- Sets the preload of two angular-contact bearings on a gear pinion's shaft.
- Bearings: 12×32×10, back to back. Their outer rings rest on housing shoulders 20 mm apart, in a 27 mm bore.
- The inner rings are 20 mm across at the face. An M4 screw in the shaft's end draws them together, with about 3 kN.
- Shaft: 12.01 mm.
- Wanted preload: about 250 N, which these bearings reach when the inner rings close by 0.02 mm.
- Turns with the shaft at up to 2,400 rpm, in grease.
- One per robot, 4,000 a year.

The length is what matters. The shoulders are 20 mm apart, so a sleeve 19.98 mm long lets the screw close the inner rings by the 0.02 mm that gives the preload. But shoulders only 0.02 mm too close would leave no preload, and 0.02 mm too far apart would double the closing. So their distance is measured in each housing, and its sleeve is ground 0.02 mm shorter than that, within 0.002 mm, and kept with it. The bearings must be of the kind ground for pairing, since any offset between their rings' faces counts in full too. They must also all be of the one clearance class for which, in these fits, the 0.02 mm gives 250 N: the next class is about 0.01 mm tighter or looser, half the closing. The fitter then simply tightens the screw until the rings seat.

The sleeve must not shorten under the screw. Its section is π/4 × (19.8² − 12.1²) = 193 mm², so 3 kN compresses it by about 1.5 µm, little beside 20 µm.

The 12.1 mm bore slides over the shaft, and the 19.8 mm outside backs the inner rings almost fully while staying well clear of the housing.

It is turned from C45 bar, and its end faces are ground to length.

CAD program (CadQuery, mm):

```python
"""J4 pinion spacer."""

import cadquery as cq

EDGE = 0.5
PRELOAD = 0.02  # a spacer is ground so much short of its bearings' span: about 250 N
PINION_BEARING = {"bore": 12, "width": 10, "split": 20}


def spacer(bearing, span):
    """A sleeve between the inner rings of two bearings that stand back to back: the end screw draws them onto it, which sets their preload."""
    inside = bearing["bore"] / 2 + 0.05
    outside = bearing["split"] / 2 - 0.1
    length = span - 2 * bearing["width"] - PRELOAD
    return (
        cq.Workplane("XY")
        .circle(outside)
        .circle(inside)
        .extrude(length)
        .edges("%CIRCLE")
        .chamfer(EDGE)
    )


J4_BEARING_SPAN = 40

result = spacer(PINION_BEARING, J4_BEARING_SPAN)
```
